The sides of a low industrial vehicle are closed by removable 2 mm panels. Wherever two panels meet between the corners, something must hold both edges.

Requirements, measured from the seam's centre line and the middle of the opening's height:
- It stands between a foot rail and an upper rail, 295 mm apart.
- Its face lies directly behind the panels.
- Each panel has 6.6 mm holes 15 mm from the seam, 72 mm above and below the middle, for M6x12 screws put in from outside.
- The panels' folded top and bottom lips begin 35 mm from the seam.
- Cables run behind it; at most 18 mm of depth is free.
- Hand trucks bump the side: 1 kN at mid-height.
- Panels come off often for service, in a dusty hall.
- 60 a year.

A flat bar shape is enough: S355 plate, 60 x 295 x 10 mm, laser-cut and welded between the two rails.

The width follows from the panels. Their lips start 35 mm from the seam, so a post reaching 30 mm either way clears them by 5.

The thickness has two jobs. An M6x12 screw through 2 mm of panel finds 10 mm of thread, so no loose or pressed-in nut is needed. And a 1 kN knock at mid-height gives 1,000 x 295 / 4 / 1,000 mm³ = 74 MPa, far below yield. A folded sheet post would be lighter but would need nuts and more depth, which the cables want.

The four M6 holes are symmetrical, so the post can't be welded in upside down or back to front. They are drilled and tapped rather than cut by laser, which would leave a hard edge for the tap.

The model, in build123d:

```python
"""Skirt post."""

import math
from build123d import *

CENTRE = [(0, 0)]


def grid(xs, ys):
    return [(x, y) for x in xs for y in ys]


def four(x, y):
    return grid((-x, x), (-y, y))


CORNER = 90
DECK_Z, DECK_T, FOOT_Z = 460, 5, 60
FRAME_Z = DECK_Z - DECK_T
RAIL = (CORNER, 60, 5)  # width, height, wall
FOOT_RAIL = (40, 40, 5)
RAIL_Z, SILL_Z = FRAME_Z - RAIL[1], FOOT_Z + FOOT_RAIL[1]
POST, POST_HOLE_X, POST_HOLE_Z = (60, 10), 15, 72
HERE = Location()


def rod(d, z0, z1, at=CENTRE, on=HERE, mode=Mode.ADD):
    with Locations([on * Pos(x, y, (z0 + z1) / 2) for x, y in at]):
        Cylinder(d / 2, abs(z1 - z0), mode=mode)


def bore(d, z0, z1, at=CENTRE, on=HERE):
    rod(d, z0, z1, at, on, Mode.SUBTRACT)


def prism(face, z0, z1, on=HERE, mode=Mode.ADD, taper=0):
    extrude(on * Pos(0, 0, z0) * face, amount=abs(z1 - z0), dir=(on.z_axis.direction * math.copysign(1, z1 - z0)), taper=taper, mode=mode)


def pad(length, width, r=0, at=(0, 0)):
    """A rectangle with corner radius r, as a face."""
    with BuildSketch() as sketch:
        with Locations(at):
            RectangleRounded(length, width, r) if r else Rectangle(length, width)
    return sketch.face()


with BuildPart() as part:
    prism(pad(POST[0], RAIL_Z - SILL_Z), -POST[1], 0)
    bore(6, -POST[1], 0, four(POST_HOLE_X, POST_HOLE_Z))

result = part.part
```
